A track carriage has its drive hanging on one side, and we want it covered. Datum: the floor, under the carriage's middle; x along the track, drive at −y.

The carriage is 710 mm long, its edge at y −380 and top at z 400, with five M6 threads 135 apart at y −369. A sheet angle lies across each end of its top, from x ±325 outward. Two arms offer M6 threads outward at x ±353, z 362.5, y −398, −462 and −526. The motor reaches y −711, between z 204 and 334, and needs cooling air.

On top, an energy chain pulls with 150 N on two M6 screws at (−300, −495 ±25); its cables go down at about (−160, −495). A hood has M6 at x −265 and −145, y −397 and −593. A pump, 94 across, lies along x at y −600, z 405, from x 303 outward, on a bracket with M6 at y −575 and −625, z 224 and 324. Its oil line runs off over the top, and its lead dives under it at about x 240. An earth lead runs from the hood's screw at (−265, −593) in through the end at x −355, y −420, z 335. Chips everywhere. 100 yearly.

This is a cover with fittings on it, so 2 mm DC01 sheet, cut by laser and folded, will do. It has a top, a front and two end walls, and no bottom: cooling air for the motor comes in there, and falling chips don't collect. The warm air rises, and leaves by the notch and the cable opening.

The front stands at y −720, 7 mm inside clear of the motor. The end walls are 710 mm apart outside, so their inner faces lie on the two arms. The arms share the chain's pull and the pump's weight with the top, which laps 22 mm onto the carriage under five screws.

A notch in the top and one end wall, 104 mm wide, lets the pump sink in. It starts at x 153 to let the pump's lead through, so 150 mm of it lies open ahead of the pump, and left bare, that hole takes in chips. A roof of the same 2 mm sheet, 170 x 150 mm, therefore stands over it on four 20 mm spacers: the lead, the oil line and the warm air pass under it. It laps the hole by 23 mm on both long sides and by 11 mm at x 153. At the other end it reaches over the pump's nose, which is only 18 mm across, to x 312, 3 mm short of the pump's body, so only the pump's own clearance stays open. The roof is a piece of its own, and goes on once the pump is in, with four M6 x 30 button screws and nuts. They stand at x 192 and 262, so the oil line gets out between them and the pump. The box has their holes, and the program draws the roof apart from it. The cable opening is 60 x 110 mm with round corners, large enough for plugs and for an edge strip. The other end wall has a 20 mm hole for the earth lead. The two upright corners are welded shut, and the edges are brushed before powder coating. Round the earth lead's screw the top stays bare, on both faces.

The model, in build123d:

```python
"""Side box."""

import math
from collections import Counter
from typing import NamedTuple
from build123d import *

X, Y, Z = Vector(1, 0, 0), Vector(0, 1, 0), Vector(0, 0, 1)
PITCH = {3: 0.5, 4: 0.7, 5: 0.8, 6: 1, 8: 1.25, 10: 1.5, 12: 1.75, 16: 2, 20: 2.5, 36: 1.5}  # ISO 261 coarse; M36 is fine
CLEARANCE = {3: 3.4, 4: 4.5, 5: 5.5, 6: 6.6, 8: 9, 10: 11, 12: 13.5, 16: 17.5, 20: 22}  # ISO 273 medium
COUNTERBORE = {4: 8, 5: 10, 6: 11, 8: 15, 10: 18, 12: 20, 16: 34}
DRILL_POINT = 140
LEAD_IN = 0.5
EDGE_BREAK = 0.3
BED_W = 760
DECK = 400
COVER_T = 2
CAR_X = 1225
CAR_L = 710
CAR_T = 30
CAR_EDGE = -BED_W / 2
BOX_OUT, BOX_LAP, BOX_BOTTOM, NOTCH_X, NOTCH_W = -720, 22, 205, 153, 104
BOX_TOP = DECK + COVER_T
BOX_ARM_W = 40
BOX_ARM_T = 15
PUMP_Y = -600
PUMP_SEAT = 354
ROOF, ROOF_X, ROOF_SCREWS, ROOF_SPACER = (170, 150), 227, (70, 126), 20  # over the notch, ahead of the pump's body
CHAIN_Y = -495
MOVING_PIN = (875, 444)
HOOD_X = -205
HOOD_L = 170
HOOD_W = 164
HOOD_LIP = 26


class Holes(NamedTuple):
    """Like holes, by their mouths; out points out of the metal."""
    kind: str
    d: float
    depth: float
    out: Vector
    at: list
    through: bool = True
    sunk: float = 0
    sunk_d: float = 0


class Seat(NamedTuple):
    """A machined round seat, by the middle of its floor; open_d is what the casting leaves free."""
    out: Vector
    at: tuple
    d: float
    depth: float
    open_d: float = 0
    fit: bool = False


class Flat(NamedTuple):
    """A machined face, by its middle; with a corner radius it is a pocket."""
    out: Vector
    at: tuple
    w: float
    h: float
    depth: float
    r: float = 0


def facing(out, at=(0, 0, 0)):
    return Plane(at, x_dir=Y if out.X else X, z_dir=out)


def grid(out, at, pitch_u, pitch_v=0, count_u=2, count_v=None):
    return [facing(out, at).from_local_coords((u, v)) for u in spaced(pitch_u, count_u) for v in spaced(pitch_v, count_v or 1 + bool(pitch_v))]


def spaced(pitch, count, middle=0):
    return [middle + pitch * (k - (count - 1) / 2) for k in range(count)]


def plain(d, depth, out, at, through=True, kind="plain"):
    return Holes(kind, d, depth, out, [Vector(p) for p in at], through)


def tapped(m, depth, out, at, through=False):
    return plain(m, depth, out, at, through, "tap")


def clear(m, depth, out, at, sunk=0):
    return plain(CLEARANCE[m], depth, out, at)._replace(sunk=sunk, sunk_d=COUNTERBORE[m] if sunk else 0)


def drilled(holes):
    """Diameter and depth of the drill that opens these holes."""
    if holes.kind == "tap":
        return round(holes.d - PITCH[holes.d] + 0.01, 1), holes.depth + (0 if holes.through else 2 * PITCH[holes.d])
    if holes.kind == "ream":
        return holes.d - 0.2, holes.depth + (0 if holes.through else 0.5)
    return holes.d, holes.depth


def block(x0, x1, y0, y1, z0, z1, mode=Mode.ADD):
    with Locations(((x0 + x1) / 2, (y0 + y1) / 2, (z0 + z1) / 2)):
        Box(abs(x1 - x0), abs(y1 - y0), abs(z1 - z0), mode=mode)


def oblong(w, h, radius=0, at=(0, 0)):
    with BuildSketch() as sketch, Locations(at):
        RectangleRounded(w, h, radius) if radius else Rectangle(w, h)
    return sketch.sketch


def pad(sketch, out, at, amount, taper=0, mode=Mode.ADD):
    extrude(facing(out, at) * sketch, amount, dir=out, taper=taper, mode=mode)


def revolved(profile):
    points = [p for k, p in enumerate(profile) if p != profile[k - 1]]
    return Solid.revolve(Face(Wire.make_polygon([(r, 0, z) for r, z in points])), 360, Axis.Z)


def turned(profile, out=Z, at=(0, 0, 0), mode=Mode.ADD):
    """Revolves a profile of (radius, height)."""
    add(facing(out, at) * revolved(profile), mode=mode)


def machine(*features):
    """Cuts holes, seats and faces."""
    for f in features:
        if isinstance(f, Flat):
            pad(oblong(f.w, f.h, f.r), f.out, f.at, f.depth, mode=Mode.SUBTRACT)
        elif isinstance(f, Seat):
            r, lead = f.d / 2, LEAD_IN * f.fit
            turned([(0, 0), (r, 0), (r, f.depth - lead), (r + lead, f.depth), (0, f.depth)], f.out, f.at, Mode.SUBTRACT)
        else:
            (core, deep), r = drilled(f), f.d / 2
            mouth = [(f.sunk_d / 2, 0), (f.sunk_d / 2, -f.sunk), (r, -f.sunk)] if f.sunk else [(r, 0)]
            point = core / 2 / math.tan(math.radians(DRILL_POINT / 2))
            end = [(0, -f.depth)] if f.through else [(core / 2, -f.depth), (core / 2, -deep), (0, -deep - point)]
            hole = revolved([(0, 0), *mouth, (r, -f.depth), *end])
            add([facing(f.out, p) * hole for p in f.at], mode=Mode.SUBTRACT)


def bend_radius(t):
    return t if t < 3 else t + 1


def folded(path, t, out, length):
    """A strip of sheet, centred along out. The path is one face of its section; the metal lies to its left."""
    points = [Vector(p) for p in path]
    lefts = [Z.cross(b - a).normalized() for a, b in zip(points, points[1:])]
    other = [p + t * n for p, n in zip(points, [lefts[0], *(a + b for a, b in zip(lefts, lefts[1:])), lefts[-1]])]
    with BuildSketch() as section:
        Polygon(*points, *other[::-1], align=None)
        for p, q, a, b in zip(points[1:], other[1:], lefts, lefts[1:]):
            outer, inner = (p, q) if a.cross(b).Z > 0 else (q, p)
            fillet(section.vertices().sort_by_distance(inner)[0], bend_radius(t))
            fillet(section.vertices().sort_by_distance(outer)[0], bend_radius(t) + t)
    pad(section.sketch, out, out * (-length / 2), length)


CHAIN_END_SCREWS = (50, 50)
BOX_SCREWS = grid(Z, (0, CAR_EDGE + BOX_LAP / 2, DECK), 135, 0, 5)
BOX_ARM_X, BOX_ARM_Z = spaced(CAR_L - 2 * COVER_T - BOX_ARM_W, 2), DECK - CAR_T - BOX_ARM_T / 2
BOX_ARM_TAPS = [
    tapped(8, BOX_ARM_T, Z, [(0, y, DECK - CAR_T) for y in (-365, -322)], True),
    *(tapped(6, 13, out, grid(out, (out.X * BOX_ARM_W / 2, -462, BOX_ARM_Z), 64, 0, 3)) for out in (-X, X)),
]
BOX_HOLES = clear(6, COVER_T, Z, [p + Z * COVER_T for p in BOX_SCREWS])
BOX_CHAIN_HOLES = clear(6, COVER_T, -Z, grid(Z, (MOVING_PIN[0] - CAR_X + CHAIN_END_SCREWS[0], CHAIN_Y, DECK), 0, CHAIN_END_SCREWS[1], 1))
BOX_HOOD_HOLES = clear(6, COVER_T, -Z, grid(Z, (HOOD_X, CHAIN_Y, DECK), HOOD_L - 50, HOOD_W + HOOD_LIP + 6))
BOX_PUMP_HOLES = clear(6, COVER_T, -X, grid(X, (CAR_L / 2 - COVER_T, PUMP_Y, PUMP_SEAT - 80), 50, 100))
BOX_ROOF_HOLES = clear(6, COVER_T, -Z, grid(Z, (ROOF_X, PUMP_Y, DECK), *ROOF_SCREWS))
BOX_ARM_HOLES = [clear(6, COVER_T, h.out, [p + X * x + h.out * COVER_T for p in h.at]) for x, h in zip(BOX_ARM_X, BOX_ARM_TAPS[1:])]
CABLE_WAY, CABLE_WAY_AT = (60, 110, 15), (HOOD_X + 45, CHAIN_Y, DECK)
GROMMET_AT, GROMMET_D = (-CAR_L / 2, -420, 335), 20


def side_box_blank():
    """Covers the track's drive, and is open below for the motor's cooling air. Its two upright corners are welded shut, and drawn open"""
    side, back, bend = CAR_L / 2, CAR_EDGE - 3, bend_radius(COVER_T) + COVER_T
    with BuildPart() as box:
        folded([(-side, -BOX_BOTTOM), (-side, -BOX_TOP), (side, -BOX_TOP), (side, -BOX_BOTTOM)], COVER_T, Y, -2 * (BOX_OUT + bend))
        split(bisect_by=Plane.XZ.offset(-back))
        folded([(back, BOX_TOP), (BOX_OUT, BOX_TOP), (BOX_OUT, BOX_BOTTOM)], COVER_T, X, CAR_L - 2 * bend)
        block(35 - side, side - 35, back, CAR_EDGE + BOX_LAP, DECK, BOX_TOP)
        block(NOTCH_X, side, PUMP_Y - NOTCH_W / 2, PUMP_Y + NOTCH_W / 2, PUMP_SEAT, BOX_TOP, Mode.SUBTRACT)
        pad(oblong(*CABLE_WAY), Z, CABLE_WAY_AT, COVER_T, mode=Mode.SUBTRACT)
        machine(BOX_HOLES, BOX_CHAIN_HOLES, BOX_HOOD_HOLES, BOX_PUMP_HOLES, BOX_ROOF_HOLES, *BOX_ARM_HOLES, plain(GROMMET_D, COVER_T, -X, [GROMMET_AT]))
    return box.part


def pump_roof():
    """Keeps chips out of the notch ahead of the pump. It stands on spacers, and goes on once the pump is in"""
    with BuildPart() as cover:
        pad(oblong(*ROOF, 5), Z, (ROOF_X, PUMP_Y, BOX_TOP + ROOF_SPACER), COVER_T)
        machine(BOX_ROOF_HOLES._replace(at=[p + Z * (COVER_T + ROOF_SPACER) for p in BOX_ROOF_HOLES.at]))
    return cover.part


roof = pump_roof()  # a piece of its own, so it isn't in the result
blank = side_box_blank()
t = COVER_T

with BuildPart() as piece:
    add(blank)
    flats = Counter(edge for face in piece.faces().filter_by(GeomType.PLANE) for edge in face.edges())
    chamfer([edge for edge in piece.edges() if flats[edge] == 2 and edge.length > 2 * t], EDGE_BREAK)

result = piece.part
```
